- Lift-off lid over the sensor and cable bay at a guided vehicle's end. It is not stepped on.
- Datum: the bulkhead's outer face (x) and the vehicle's centre line (y).
- Opening: to x = 307 and y = ±899. Rounded corner plates reach in to x = 300 and y = ±893. An antenna that stands on one of them reaches in to x = 288 and y = -881.
- It rests on ledges at y = ±700 and is held there by M6 wing fasteners at x = 137.
- A lowered conveyor drive sinks through the lid's level: a chain guard at x = 70 to 166, y = 289 to 491; a bearing at x = 34 to 75, y = 316 to 464; a coupling of 62 mm diameter up to x = 17, with a 30 mm shaft beyond, at y = 390.
- Upright stiffening lips are welded on along its edges.
- One person lifts it off. 40 a year. Half of them serve the vehicle's other end, where the drive lies on the opposite hand: their sheets are turned over before the lips are welded on.

One flat sheet of 3.04 mm mild steel covers the bay, 303 × 1,796 mm, with 1 to 2 mm to spare all round. It weighs about 12 kg, and about 15 kg with all that is welded on, which one person can lift. The lips stiffen it, so the sheet need not be thicker.

The conveyor drive passes through three openings that run into one another. The guard's is 108 mm wide and 380 mm long, the bearing's 66 × 170 mm. An 84 mm slot, open at the bulkhead's edge, leaves 11 mm on each side of the coupling. 

The two outer corners are notched by 20 mm, so the lid rises past the corner plates, and past the antenna with 3 mm to spare. Two 6.6 mm holes take the wing fasteners. Everything is cut in one laser run, and the edges are broken by 0.3 mm for hands and paint.

The model, in CadQuery:

```python
"""End cover. Its lips are welded on, as the brake is too short to bend them.

x is measured from the vehicle's middle: the bulkhead's outer face lies at x = 2567.7. z = 0 is the middle of the sheet.
"""

import cadquery as cq

T3 = 3.04
T6 = 6.35
T13 = 12.7
CLEAR = {3: 3.4, 4: 4.5, 5: 5.5, 6: 6.6, 8: 9, 10: 11, 12: 13.5}  # clearance holes
EDGE_BREAK = 0.3  # on the open cut edges of pieces too large to tumble, so that they cut no hand and hold their paint
SIDES = (-1, 1)
HALF_L = 2900
IN_X = HALF_L - T6
TOP_RAIL = 19.05
BULKHEAD_X = 2555
COVER_Y = 898
END_COVER_X = (BULKHEAD_X + T13 + 2, IN_X - TOP_RAIL - 2)
LATCH_X, LATCH_Y, COVER_CORNER = 2705, 700, 20
RAIL_X = (1355, 2690)
DRIVE_Y = 390


def middle(span):
    return (span[0] + span[1]) / 2


def length(span):
    return span[1] - span[0]


def window(x, y, w, h, r=3):
    return cq.Workplane("XY").box(w, h, 2 * T3).edges("|Z").fillet(r).translate((x, y, 0))


part = cq.Workplane("XY").box(length(END_COVER_X), 2 * COVER_Y, T3).translate((middle(END_COVER_X), 0, 0))
for s in SIDES:
    part = part.cut(window(END_COVER_X[1], s * COVER_Y, 2 * COVER_CORNER, 2 * COVER_CORNER))
part = (
    part.cut(window(RAIL_X[1] - 4, DRIVE_Y - 25, 108, 380))  # for the lowered guard,
    .cut(window(RAIL_X[1] - 60, DRIVE_Y, 66, 170))  # its bearing
    .cut(window(END_COVER_X[0], DRIVE_Y, 80, 84))  # and the shaft
)

# Breaks the outline, on top and underneath; the latch holes stay sharp.
part = part.faces("|Z").edges().chamfer(EDGE_BREAK)

result = (
    part.faces(">Z")
    .workplane(origin=(0, 0, 0))
    .pushPoints([(LATCH_X, s * LATCH_Y) for s in SIDES])
    .hole(CLEAR[6])
)
```
